Background: a motor's stator is a stack of steel sheets with twelve teeth, each wound with its own coil. This piece lies on either end of the stack and keeps the wire off the steel.

- Stack (its end face is z = 0): bore 45, teeth 6 wide, slots from 23.5 to 33.8 mm out along the tooth, mouths 2.6.
- Four radial slots, 2.1 x 2.6, at radius 35.6, in line with every third tooth.
- Slot liners stand 2 mm out of the stack.
- Coil: 0.85 mm wire, 0.94 over its enamel, piled 1.9 mm high at the tooth's inner end and 3.6 at the outer.
- At one end, two 1 mm pins per tooth, 34.9 out and 3 either side of its centre line, start at z 1.7. Each takes two wraps of wire.
- A circuit board, 73.2 across, rests at z 7.5.
- Surrounding bore: 75.
- Heat: 130 °C, with soldering at the pins.
- 60,000 a year.

Soldering heat and thin walls point to PPS-GF40, injection moulded. One shape serves both ends.

A 2 mm plate repeats the stack's slots and ends level with the liners. Each tooth gets a crown rounded to R1.2, so that the wire does not bend over a sharp edge. The coil's inner end reaches z 5.1, and a 0.9 mm guard up to z 6 keeps it out of the bore. Its outer end reaches 6.8, below the 7.5 mm blocks that carry the board.

Two wraps round a pin are 2.9 mm across; the gaps in the blocks are 3.4. The pin holes are 1.05 mm, for bonding, because a press fit would crack this brittle plastic.

Four 2 mm pegs enter the stack. The slots' flanks centre them, while 0.3 mm of radial room each way takes up scatter in the shrinkage. The gate sits on a peg's tip, where its stub hangs free in the slot.

The part in build123d (millimetres):

```python
"""End insulator."""

import math
from functools import cache
from build123d import *

MOULD_DRAFT = 0.6
SLOTS = 12
STATOR_BORE = 45
TOOTH_W = 6
SLOT_MOUTH = 2.6
TIP_BACK, YOKE_BACK, SLOT_R = 23.5, 33.8, 0.5  # along a tooth's centre line
PEG_R, PEG_D, PEG_H = 35.6, 2, 2
CAP_D, CAP_T, CAP_H, CROWN_R = 74, 2, 7.5, 1.2
GUARD_T, GUARD_W, GUARD_H = 0.9, 9, 6
BACK_T, BACK_W, WRAP_Z, WRAP_ROOM = 2.4, 14.5, 4.5, 3.4  # the block behind each coil holds its two terminal pins
TERMINAL_AT = (34.9, 3)
TERMINAL_D = 1
TERMINAL_Z = 1.7
GLUE = 0.05


def polar(r, angle):
    return r * math.cos(math.radians(angle)), r * math.sin(math.radians(angle))


def turned(point, angle):
    """A corner (x, y, and a radius if it has one) turned about the axis."""
    c, s = polar(1, angle)
    return (point[0] * c - point[1] * s, point[0] * s + point[1] * c, *point[2:])


def four(x, y):
    return [(x, y), (-x, y), (-x, -y), (x, -y)]


def outline(corners, plane=Plane.XY):
    """A closed outline through corners (x, y), or (x, y, radius) where it is rounded."""
    with BuildSketch() as sketch:
        Polygon(*[c[:2] for c in corners], align=None)
        for x, y, radius in (c for c in corners if len(c) == 3):
            fillet(sketch.vertices().sort_by_distance((x, y, 0))[0], radius)
    return plane * sketch.sketch


def level(z):
    return Plane.XY.offset(z)


def drafted(sketch, height, angle):
    """A level sketch drawn out along z, narrowing by the angle (widening, if it is negative)."""
    with BuildPart() as prism:
        extrude(sketch, height, dir=(0, 0, 1))
        draft(prism.faces().filter_by(Axis.Z, reverse=True), level(sketch.center().Z), angle if height > 0 else -angle)
    return prism.part


def pins(places, d, z0, z1, angle):
    """Round bosses or cored holes: d across at z0, narrowing toward z1 by the angle (widening, if it is negative)."""
    end = d / 2 - abs(z1 - z0) * math.tan(math.radians(angle))
    return [Solid.make_cone(d / 2, end, abs(z1 - z0), Plane((x, y, z0), z_dir=(0, 0, z1 - z0))) for x, y in places]


def slot_corners():
    """The slot between the teeth at -15 and +15 degrees, with its mouth running into the bore."""
    half = 180 / SLOTS
    mouth = (TIP_BACK - SLOT_MOUTH / 2 * math.sin(math.radians(half))) / math.cos(math.radians(half))
    side = [(STATOR_BORE / 2 - 1.5, SLOT_MOUTH / 2), (mouth, SLOT_MOUTH / 2),
            turned((TIP_BACK, -TOOTH_W / 2, SLOT_R), half), turned((YOKE_BACK, -TOOTH_W / 2, SLOT_R), half)]
    return [(x, -y, *r) for x, y, *r in side] + [(YOKE_BACK / math.cos(math.radians(half)), 0, SLOT_R)] + side[::-1]


TOOTH_ANGLES = [k * 360 / SLOTS for k in range(SLOTS)]
SLOT_ANGLES = [a + 180 / SLOTS for a in TOOTH_ANGLES]
PEG_ANGLES = TOOTH_ANGLES[::3]
PEGS = [polar(PEG_R, a) for a in PEG_ANGLES]
COIL_ENDS = [[turned((TERMINAL_AT[0], s * TERMINAL_AT[1]), a) for s in (-1, 1)] for a in TOOTH_ANGLES]  # start and end of each coil
TERMINALS = [end for pair in COIL_ENDS for end in pair]


def slots():
    with BuildSketch() as sketch:
        with PolarLocations(0, SLOTS, SLOT_ANGLES[0]):
            add(outline(slot_corners()))
        Circle(STATOR_BORE / 2)
    return sketch.sketch


@cache
def make_end_insulator():
    """Lies on the stack (z = 0) and pegs into it. Each tooth has a rounded crown for the wire, a guard inside the coil, and a block behind it for two pins and the board."""
    with BuildPart() as insulator:
        with BuildSketch():
            Circle(CAP_D / 2)
            add(slots(), mode=Mode.SUBTRACT)
        extrude(amount=CAP_T)
        with BuildSketch(level(CAP_T)):
            with PolarLocations(TIP_BACK - GUARD_T / 2, SLOTS):
                Rectangle(GUARD_T, GUARD_W)
        extrude(amount=GUARD_H - CAP_T, taper=MOULD_DRAFT)
        add([Rot(0, 0, a) * piece for piece in (crown(), terminal_block()) for a in TOOTH_ANGLES])
        add(pins(TERMINALS, TERMINAL_D + GLUE, TERMINAL_Z, WRAP_Z, -MOULD_DRAFT), mode=Mode.SUBTRACT)  # the pins are bonded in: a press fit would crack the PPS
        add(pins(PEGS, PEG_D, 0, -PEG_H, 3))
    return insulator.part


def crown():
    half, top = TOOTH_W / 2, CAP_T + CROWN_R
    with BuildPart() as part:
        extrude(outline([(-half, CAP_T - 1), (half, CAP_T - 1), (half, top, CROWN_R), (-half, top, CROWN_R)], Plane.YZ.offset(TIP_BACK - 0.2)),
                YOKE_BACK - TIP_BACK + 0.4, dir=(1, 0, 0))
    return part.part


def terminal_block():
    with BuildPart() as block:
        add(drafted(outline([(YOKE_BACK + BACK_T / 2 + x, y) for x, y in four(BACK_T / 2, BACK_W / 2)], level(CAP_T)), CAP_H - CAP_T, MOULD_DRAFT))
        add([drafted(outline([(x + dx, y + dy) for dx, dy in four(BACK_T, WRAP_ROOM / 2)], level(CAP_H)), WRAP_Z - CAP_H, 1) for x, y in COIL_ENDS[0]], mode=Mode.SUBTRACT)
    return block.part


result = make_end_insulator()
```
